- Bottom plate of a 158 kg wheeled robot's welded chassis; 150 a year. Datum: robot centre, x across, y along, mm.
- Underside 30 above ground; skirts leave 521 × 777.
- Walls stand on it at x ±122; end frames close its ends at y ±384.5.
- Drive wheels 160 × 40 at x ±225, y 0; axle height 80 ±12. Their carriers reach x ±195.
- Casters at (±203, ±300) sweep radius 50.5. Their bridges' legs, 80 wide, stand 61 to 66 before and behind.
- Wheel guide rods: 12 mm spigots, 5 long, at (±164, ±58), in line with seats above.
- M5 from below, battery rails: (±110, −329 and −129).
- M5 from above, battery keepers: (±68, −45).
- M5, electrical units: (±84, 53/167), (0, 59/281), (−75, 253/327), (78, 183/245), (−80, 183/237), (78, 263/375), (0, 302/366).
- M6, skirts: (±240, ±190), (±140, ±377).

One flat plate can locate everything, so I cut it by laser from 6 mm S235, which welds well. It measures 518 × 769 mm. Six millimetres give the M5 and M6 screws a full thread without nuts underneath. They are also 1 mm more than the rod spigots' length, so a screw and washer from below pull each rod down on its shoulder.

Each wheel opening starts at x 195 and is 160 mm long. With the wheel fully drooped, its chord at the plate's top is 2 × √(80² − 32²) = 147 mm, which leaves 6.7 mm at each end.

The caster holes have a radius of 54 mm. They would leave a 2 mm sliver at the plate's edge, so I open them outward over 80 mm.

The threads are drilled and tapped in a jig. The four rod seats are reamed only after welding, together with those above, because welding would pull them out of line.

CAD program (CadQuery, mm):

```python
"""Chassis floor."""

import cadquery as cq


def corners(x, y):
    return [(-x, -y), (x, -y), (x, y), (-x, y)]


def twinned(points):
    """These points, and the same after half a turn."""
    return [(side * x, side * y) for side in (1, -1) for x, y in points]


RUN_GAP = 0.5
LENGTH = 780
CORNER_R = 38
SKIN = 1.5
END = LENGTH / 2
FLOOR_Z = 30
FLOOR_T = 6
WALL_T = 4
FLOOR_TOP = FLOOR_Z + FLOOR_T
CHASSIS_X, CHASSIS_Y = 259, END - SKIN - WALL_T
WHEEL_D = 160
MOUNT_X = 183
MOUNT_T = 12
ROD_Y = 58
GUIDE_AXIS = 19
ROD_SPIGOT = (12, 5)
CASTER_AT = (203, 300)
CASTER_D = 63
CASTER_TRAIL = 18
CASTER_ROOM = CASTER_D / 2 + CASTER_TRAIL + 4.5
BRIDGE_W = 80
SKIRT_SCREWS = [(-240, 190), (-240, -190), (-140, -377), (140, -377)]
KEEPER_STEM = 12
GUIDE_RAIL_SIZE = (15, 280, 30)
GUIDE_RAIL_PITCH = 200
BAR_PAD = (190, 22, 6)
BAR_SQUEEZE = 2

# Electrical units: place on the floor, size
LUG_L = 14
BATTERY_AT, BATTERY_SIZE = (0, -215), (204, 300, 130)
LEFT_DRIVE = (-84, 110), (36, 100, 66)
RIGHT_DRIVE = (84, 110), (36, 100, 66)
NAVIGATOR = (0, 170), (100, 208, 50)
RESERVE = (-75, 290), (44, 60, 50)
CONTACTOR = (78, 214), (50, 48, 56)
PRECHARGE = (-80, 210), (40, 40, 36)
DISTRIBUTOR = (78, 319), (50, 98, 34)
CHARGE_RELAY = (0, 334), (44, 50, 36)
BASE_UNITS = LEFT_DRIVE, RIGHT_DRIVE, NAVIGATOR, RESERVE, CONTACTOR, PRECHARGE, DISTRIBUTOR, CHARGE_RELAY
CLEAR = {5: 5.5}

RODS = twinned([(MOUNT_X - GUIDE_AXIS, -ROD_Y), (MOUNT_X - GUIDE_AXIS, ROD_Y)])
UNIT_HOLES = [(at[0], at[1] + end * (size[1] + LUG_L) / 2) for at, size in BASE_UNITS for end in (-1, 1)]
KEEPERS = [(side * BATTERY_SIZE[0] / 3, BATTERY_AT[1] + BATTERY_SIZE[1] / 2 + LUG_L + KEEPER_STEM / 2) for side in (-1, 1)]
BAR_Y = BATTERY_AT[1] - BATTERY_SIZE[1] / 2 - BAR_PAD[2] + BAR_SQUEEZE
GUIDE_RAILS = [(side * (BATTERY_SIZE[0] / 2 + RUN_GAP + GUIDE_RAIL_SIZE[0] / 2), BAR_Y + GUIDE_RAIL_SIZE[1] / 2) for side in (1, -1)]
GUIDE_RAIL_SCREWS = [(x, y + end * GUIDE_RAIL_PITCH / 2) for x, y in GUIDE_RAILS for end in (-1, 1)]


def make_chassis_floor():
    wheel_wells = (
        cq.Workplane("XY", origin=(0, 0, FLOOR_Z))
        .pushPoints([(-CHASSIS_X, 0), (CHASSIS_X, 0)])
        .rect(2 * (CHASSIS_X - MOUNT_X - MOUNT_T), WHEEL_D)
        .extrude(FLOOR_T)
        .edges("|Z")
        .fillet(8)
    )
    return (
        cq.Workplane("XY", origin=(0, 0, FLOOR_Z))
        .rect(2 * CHASSIS_X, 2 * CHASSIS_Y)
        .extrude(FLOOR_T)
        .edges("|Z")
        .fillet(CORNER_R - 5)
        .cut(wheel_wells)
        .faces(">Z")
        .workplane(origin=(0, 0, FLOOR_TOP))
        .pushPoints(corners(*CASTER_AT))
        .hole(2 * CASTER_ROOM)
        .pushPoints(corners(CHASSIS_X, CASTER_AT[1]))
        .rect(CASTER_ROOM, BRIDGE_W)
        .cutThruAll()
        .pushPoints(GUIDE_RAIL_SCREWS)
        .hole(CLEAR[5])
        .pushPoints(UNIT_HOLES + KEEPERS)
        .hole(5)
        .pushPoints(twinned(SKIRT_SCREWS))
        .hole(6)
        .pushPoints(RODS)
        .hole(ROD_SPIGOT[0])
    )


result = make_chassis_floor()
```
